One plate should carry the works of a desktop air unit, so that valves and pumps can be put together before they go into the housing.

Positions (x, y) in mm from the plate's centre:
- Housing, of sintered nylon: M4 screws at x = -120, 48, 120, y = ±96. The room inside is about 270 × 210, between the posts at front and rear.
- Valve block: M4 from below at x = -8 and 12, y = ±70.
- Pump set on four M4 studs: x = 70 and 122, y = ±82.
- Circuit board spacers, M3 from below: x = -123 and -53, y = -80, -15 and 80.
- Two cable clips, each on a pressed-in M5 nut with a 6.4 mm shank hole: (-109, 26) and (-106, 76).
- Cooling air comes up from slots under the pumps, at x = 60 to 96, y = -51 to 51.
- The load is about 2 kg. Screw heads need access from below before fitting.
- 20 a year, dry indoor use.

Everything here is a hole in a flat sheet, so I laser cut it from 2 mm aluminium 5052-H32 and tumble off the burrs. It needs no bends.

The plate is 256 × 206 mm with 5 mm corners, which leaves material outside the outermost screws. Supported at y = ±96 and loaded with 20 N in the middle, the 212 mm of width left beside the air opening sags by 20 × 192³ / (48 × 70,000 × 141) = 0.3 mm, and the valve block stiffens it further.

Clearance holes are 4.5 mm for M4 and 3.4 for M3, which is enough for the valve block, the pumps and the board. It isn't enough for the housing: sintered nylon holds about 0.3%, so the corner screws, 154 mm from the centre, can sit 0.46 mm out, and a 4.5 mm hole allows 0.25. So the six housing holes are slots of 5.2 × 4.5 mm that point to the plate's centre, the way the nylon shrinks, and allow 0.6 that way and 0.25 across. A round 5.2 mm hole would leave the housing's threaded inserts, 5.6 mm across, a rim of only 0.2 mm to bear on as the screws pull them up; the slots' sides give them 0.55. The two 6.4 mm holes take the press-in nuts, so the clips can be screwed down from above once the plate is in the housing.

For cooling, an opening of 44 × 108 mm with 8 mm corners lies under the pumps, centred at x = 92. It stays about 26 mm clear of the pump studs' holes.

The model, in CadQuery:

```python
"""Base plate. Y runs from the housing's front wall, so the plate's centre lies at x = 0, y = 125; its underside is z = 0."""

import math

import cadquery as cq

UNIT_D = 250
VENT_L = 36
VENT_PITCH = 9
VENTS = 12
M3_CLEAR = 3.4
M4_CLEAR = 4.5
CLINCH_M5 = (6.4, 8.7)
PLATE_T, PLATE_W, PLATE_D = 2, 256, 206
PLATE_SCREWS = [(x, y) for x in (-120, 48, 120) for y in (29, UNIT_D - 29)]
PLATE_SLOT = 5.2  # the nylon housing can put these screws 0.46 out
MIDDLE = UNIT_D / 2
BLOCK_X = 2
BLOCK_SCREWS = [(BLOCK_X + x, MIDDLE + y) for x in (-10, 10) for y in (-70, 70)]
PUMP_X = 96
BUFFERS = [(PUMP_X + x, MIDDLE + y) for x in (-26, 26) for y in (-82, 82)]
BOARD_X = -88
BOARD_HOLES = [(BOARD_X + x, MIDDLE + y) for x in (-35, 35) for y in (-80, -15, 80)]
HOSE_CLIP, LEAD_CLIP = (18, 17, 293), (5, 11, 263)  # P-clips: bore, axis to screw, arc of the rubber
HOSE_ENTRY = cq.Location((-158, 107, 0), (0, 0, 1), 57)  # on the hose's axis, just outside the housing; X points into the unit
HOSE_CLIP_AT = 64
HOSE_CLIP_PLACE = HOSE_ENTRY * cq.Location((HOSE_CLIP_AT, 0, 0), (0, 0, 1), -90)
LEAD_Y = 212
LEAD_CLIP_PLACE = cq.Location((-106, LEAD_Y, 0), (0, 0, 1), -90)


def clip_screw(place, clip):
    x, y, _ = (place * cq.Location((clip[1], 0, 0))).toTuple()[0]
    return x, y


CLIP_SCREWS = [clip_screw(HOSE_CLIP_PLACE, HOSE_CLIP), clip_screw(LEAD_CLIP_PLACE, LEAD_CLIP)]

plate = (
    cq.Workplane("XY", origin=(0, MIDDLE, 0))
    .rect(PLATE_W, PLATE_D)
    .extrude(PLATE_T)
    .edges("|Z")
    .fillet(5)
    .copyWorkplane(cq.Workplane("XY", origin=(0, 0, PLATE_T)))
    .pushPoints(BLOCK_SCREWS + BUFFERS)
    .hole(M4_CLEAR)
    .pushPoints(BOARD_HOLES)
    .hole(M3_CLEAR)
    .pushPoints(CLIP_SCREWS)
    .hole(CLINCH_M5[0])
)

# slots toward the middle take up the housing's shrinkage; its inserts bear on their sides
for x, y in PLATE_SCREWS:
    slot = (
        cq.Workplane("XY", origin=(x, y, 0))
        .slot2D(PLATE_SLOT, M4_CLEAR, math.degrees(math.atan2(y - MIDDLE, x)))
        .extrude(PLATE_T)
    )
    plate = plate.cut(slot)

# cooling air rises to the pumps
vent = (
    cq.Workplane("XY", origin=(PUMP_X - 4, MIDDLE, 0))
    .rect(VENT_L + 8, VENT_PITCH * VENTS)
    .extrude(PLATE_T)
    .edges("|Z")
    .fillet(8)
)
plate = plate.cut(vent)

result = plate
```
